Research teams want to clamp their own sensors across the back of the car and move them later without drilling. This bar carries them.

Datum is the middle of the car, 687 mm above ground. Two upright posts of 30 mm square profile end there, 80 mm left and right, each with an M8 thread down its centre. The bar lies across their tops. It must offer at least 850 mm of width and stay inside the car's 1,160 mm.

The worst load is a 2 kg sensor at the very end, which should not visibly sag. Sensor holders use nuts for 8 mm slots. The bar stands in the rain. Thirty a year.

"Move without drilling" asks for a slot along the whole bar, and standard slotted aluminium profile already has one on each side. Sawing stock to length needs no tooling.

I use 30 x 30 mm profile with 8 mm slots, as wide as the posts, 970 mm long. That beats the 850 mm and leaves 95 mm each side within the car's width.

Each end overhangs its post's axis by 405 mm, and the posts stand 160 mm apart. The section has about 37,600 mm⁴, so 2 kg at the tip sags 19.6 x 405² x (405 + 160) / (3 x 69,000 x 37,600) = 0.23 mm. A larger profile would only add weight high up.

Two upright holes of 8.2 mm, 80 mm each side of the middle, let M8 screws pass down into the posts. They are as wide as the slot, so they hardly weaken the section. Wide washers under the heads bridge the slot.

CAD program (CadQuery, mm):

```python
"""Rear crossbar. It lies along z from the centre of its left end, and x points up; the brief's datum is at x = -15, z = 485."""

import cadquery as cq

DECK_BOLT_X = 80
SLIM, SLOT, CORE = 30, 8.2, 6.8  # slotted profile 30 x 30, slot 8
LIP, WIDE, SIDE, FLOOR_W, FLOOR = 2.2, 8.25, 2.6, 4, 6  # lip, half width, side, half floor, floor
BAR_L = 970


def profile_corners(size):
    """The outline of a slotted aluminium profile."""
    h = size / 2
    slot = [(FLOOR, FLOOR_W), (h - LIP - SIDE, WIDE), (h - LIP, WIDE), (h - LIP, SLOT / 2), (h, SLOT / 2)]
    face = [(x, -y) for x, y in slot[::-1]] + slot + [(h, h - 1.5), (h - 0.45, h - 0.45), (h - 1.5, h)]
    return [(x * c - y * s, x * s + y * c) for c, s in ((1, 0), (0, 1), (-1, 0), (0, -1)) for x, y in face]


bar = (
    cq.Workplane("XY")
    .polyline(profile_corners(SLIM))
    .close()
    .moveTo(0, 0)
    .circle(CORE / 2)
    .extrude(BAR_L)
)

# M8 screws pass along x, from slot to slot
crossings = (
    cq.Workplane("YZ", origin=(0, 0, BAR_L / 2))
    .pushPoints([(0, -DECK_BOLT_X), (0, DECK_BOLT_X)])
    .circle(SLOT / 2)
    .extrude(SLIM / 2 - LIP - SIDE, both=True)
)

result = bar.cut(crossings)
```
